A welding positioner's cradle swings on two steel journals of 69.8 mm diameter, each running in a pair of plain bearings at 0.6 rpm or less; that makes 240 bearings a year. Each is fitted from one end of a cast iron block, whose bore is 80 mm and 180 mm long. Grease enters that bore through a 5 mm hole, 70 mm from one end, and must not be covered. A pair bears 20 kN in work and 41 kN in a rare overrun. The end of the bearing must also take light side thrust from a steel collar 130 mm across, which stands 5.5 mm off the block's end face. The air is dusty, and greasing is by hand and may be late.

Slow swinging under load, with grease that may be late, suits phosphor bronze. At 62 mm of working length a pair sees 41,000 / (2 x 70 x 62) = 4.7 MPa at worst, and 9.4 if one bush took it all.

The bush reaches 60 mm into the block, so it ends 7.5 mm short of the grease hole, and grease collects between the two. Its outside is 80.1 mm, pressed into the 80 mm bore. Pressing closes the 70 mm bore by about 0.08 mm, which leaves 0.12 mm of play on the journal.

A flange 100 mm across and 5 mm thick takes the thrust and leaves 0.5 mm of end float to the collar. It also stops the bush when it is pressed in. Bore, seat and flange are turned in one chucking, so they run true to each other. A chamfer leads the bush into the block.

The part in CadQuery (millimetres):

```python
"""Trunnion bush."""

import cadquery as cq

TRUNNION_D = 70
BUSH_D, BUSH_L, BUSH_FLANGE_D, BUSH_FLANGE, BUSH_PRESS = 80, 60, 100, 5, 0.1

BUSH_PROFILE = [(TRUNNION_D / 2 + 1, -BUSH_L), ((BUSH_D + BUSH_PRESS) / 2 - 1, -BUSH_L), ((BUSH_D + BUSH_PRESS) / 2, 2 - BUSH_L), ((BUSH_D + BUSH_PRESS) / 2, 0), (BUSH_FLANGE_D / 2, 0),
                (BUSH_FLANGE_D / 2, BUSH_FLANGE), (TRUNNION_D / 2 + 1.5, BUSH_FLANGE), (TRUNNION_D / 2, BUSH_FLANGE - 1.5), (TRUNNION_D / 2, 1 - BUSH_L)]


def turned(profile):
    """A half section (radius, z), revolved about z."""
    return cq.Workplane("XZ").polyline(profile).close().revolve(360, (0, 0, 0), (0, 1, 0))


result = turned(BUSH_PROFILE)
```
